Pairs of these hang a small gearmotor under the deck of a classroom robot, one on each side of it. The deck is 3 mm clear acrylic, laser-cut, with an opening 11.3 mm long for each: a slot 3.3 mm wide for the inner one and a notch 1.75 mm deep in the deck's edge for the outer. Midway along the slot, on the side away from the gearmotor, the deck is cut back a further 2.85 mm over a length of 7.5 mm, so that the upper screw's M3 nut turns clear of it. Measured down from the deck's top, the gearmotor's two M3 cross holes lie at 5.5 and 23 mm, centred on the opening, and their pitch may be out by 0.3 mm. The floor is 47 mm down, and the road wheel runs 6.1 mm from the gearmotor's side, with a 1.8 mm screw head still to fit between. Expect a downward pull of 4 N, ten times that in a knock, and a need for 80,000 a year.

A flat T does the whole job: the stem passes through the slot or notch and the head rests on the deck. It is laser-cut from the deck's own 3 mm acrylic, so it can be nested in the same sheets, and with a screw head it takes 4.8 of the 6.1 mm beside the wheel.

The stem is 11 mm wide, which leaves 0.3 mm of play in the opening. The head is 15 mm wide and 4 mm high, so it bears on about 2 mm at each side. In a 40 N knock the section beside a hole, 7.6 x 3 mm, sees 1.8 MPa.

The lower hole is round, 3.4 mm, and locates the gearmotor. The upper one is a slot 0.6 mm longer than it is wide, which takes up the pitch error. The stem ends 27.5 mm below the deck's top, leaving 2.8 mm of material under the lower hole. The corners at the head's top and at the stem's end are rounded to 1.5 mm.

The part in CadQuery (millimetres):

```python
"""Bracket. y = 0 is the underside of the head, which lies on the deck."""

import cadquery as cq

TYRE_D = 66
AXLE_Z = TYRE_D / 2
M3_HOLE = 3.4
BOX_H = 22.5
MOUNT_PITCH = 17.5
SHEET = 3
DECK_Z = AXLE_Z + BOX_H / 2
DECK_TOP = DECK_Z + SHEET
BRACKET_STEM, BRACKET_HEAD, BRACKET_HEAD_H, BRACKET_DROP, BRACKET_R, BRACKET_ADJUST = 11, 15, 4, 24.5, 1.5, 0.6

axle = AXLE_Z - DECK_TOP
bracket = (
    cq.Workplane("XY")
    .moveTo(0, BRACKET_HEAD_H / 2)
    .rect(BRACKET_HEAD, BRACKET_HEAD_H)
    .extrude(SHEET)
    .moveTo(0, -(SHEET + BRACKET_DROP) / 2)
    .rect(BRACKET_STEM, SHEET + BRACKET_DROP)
    .extrude(SHEET)
    .edges("|Z")
    .edges(">Y or <Y")
    .fillet(BRACKET_R)
    # the round hole locates the gearbox; the slot takes up the error in pitch
    .pushPoints([(0, axle - MOUNT_PITCH / 2)])
    .circle(M3_HOLE / 2)
    .cutBlind(SHEET)
    .pushPoints([(0, axle + MOUNT_PITCH / 2)])
    .slot2D(BRACKET_ADJUST + M3_HOLE, M3_HOLE, 90)
    .cutBlind(SHEET)
)

result = bracket
```
